This panel closes the back of a robot's base and carries the tool connector. Positions are from the panel's centre: x across, y up.

- The base has an opening 208 × 150 mm. Round it lies a foam gasket in a seat 222 × 164 mm, 1 mm proud before it is squeezed. Four M5 threads are at (±113, ±83).
- A connector housing stands at (-78, 0), on a foot 42 × 117 mm. It needs a cut-out of 35 × 65 mm and is held from behind by four M4 screws at ±16 and ±41.5 mm from its middle.
- Spare ports take push-in caps: 20 mm at (82, -57) and (-21, -8), 12 mm at (-8, 36), 6 mm at (1, -40) and (1, -60).
- An M4 earth screw is needed behind, close to the connector.
- IP65. The base's face is 270 mm wide.
- Yearly need: 1,000.

The panel is flat, with plain holes, so laser-cut sheet suits it; a casting would need a pattern and still have to be machined. I use 5052-H32, which stands up to a wet floor.

It measures 244 × 185 mm, so it bears on metal outside the gasket's seat, and the squeeze is set by the seat and not by the fitter's torque. Only four corner screws hold it, so I choose 5 mm sheet to keep the long edges flat against the foam.

That thickness does two more jobs. The M5 countersinks are about 2.9 mm deep and leave 2.1 mm under the heads. The M4 earth thread at (-78, -52) gets seven turns, so it needs no nut. But it runs right through the panel and comes out under the connector's foot, only 6.5 mm above the foot's lower edge. Water could creep in there, so the fitter lays a ring of sealant round its front end before the housing goes on, and the foot closes it. The 6 mm earth screw first passes 1.3 mm of cable lug and lock washer, so it ends 0.3 mm inside the front face and can't lift the foot. Cut-out and ports come off the laser; only the corner holes and the earth thread are machined afterwards.

The model, in FreeCAD:

```python
"""Connector plate."""

import FreeCAD as App
import Part
from FreeCAD import Vector

CLEARANCE = {3: 3.4, 4: 4.5, 5: 5.5, 6: 6.6, 8: 9, 10: 11, 12: 13.5}  # ISO 273, medium


def grid(xs, ys):
    return [(x, y) for x in xs for y in ys]


PLATE_WIDTH, PLATE_HEIGHT, PLATE = 244, 185, 5
PLATE_SCREW, PLATE_SCREWS = 5, grid((-113, 113), (-83, 83))  # ISO 10642
BOND_SCREW = 4
PLATE_BOND = (-78, -52)  # its thread comes out under the connector's foot, inside a ring of sealant
TOOL_HOOD_AT = (-78, 0)
HOOD_HOLES, HOOD_WINDOW = grid((-16, 16), (-41.5, 41.5)), (35, 65)  # the panel cut-out of a size 10B housing
PORTS = {"large": (20, [(82, -57), (-21, -8)]), "middle": (12, [(-8, 36)]), "small": (6, [(1, -40), (1, -60)])}


def rounded_block(width, height, radius, start, end, at=(0, 0)):
    """A block centred on a point, with rounded upright edges."""
    block = Part.makeBox(width, height, end - start, Vector(at[0] - width / 2, at[1] - height / 2, start))
    upright = [e for e in block.Edges if e.BoundBox.ZLength > (end - start) / 2]
    return block.makeFillet(radius, upright)


def drill(d, x, y):
    """A cutter for a hole right through the plate."""
    return Part.makeCylinder(d / 2, PLATE + 2, Vector(x, y, -1))


def connector_plate_blank():
    blank = rounded_block(PLATE_WIDTH, PLATE_HEIGHT, 3, 0, PLATE)
    cuts = [rounded_block(*HOOD_WINDOW, 5, -1, PLATE + 1, TOOL_HOOD_AT)]
    cuts += [drill(CLEARANCE[4], TOOL_HOOD_AT[0] + x, TOOL_HOOD_AT[1] + y) for x, y in HOOD_HOLES]
    for hole, points in PORTS.values():
        cuts += [drill(hole, x, y) for x, y in points]
    return blank.cut(cuts)


piece = connector_plate_blank()
piece = piece.cut([drill(CLEARANCE[PLATE_SCREW], x, y) for x, y in PLATE_SCREWS] + [drill(BOND_SCREW, *PLATE_BOND)])

# countersinks
d, cone = CLEARANCE[PLATE_SCREW], 2.24 * PLATE_SCREW
depth = (cone - d) / 2
piece = piece.cut([Part.makeCone(d / 2, cone / 2, depth, Vector(x, y, PLATE - depth)) for x, y in PLATE_SCREWS])

result = piece.removeSplitter()
Part.show(result)
```
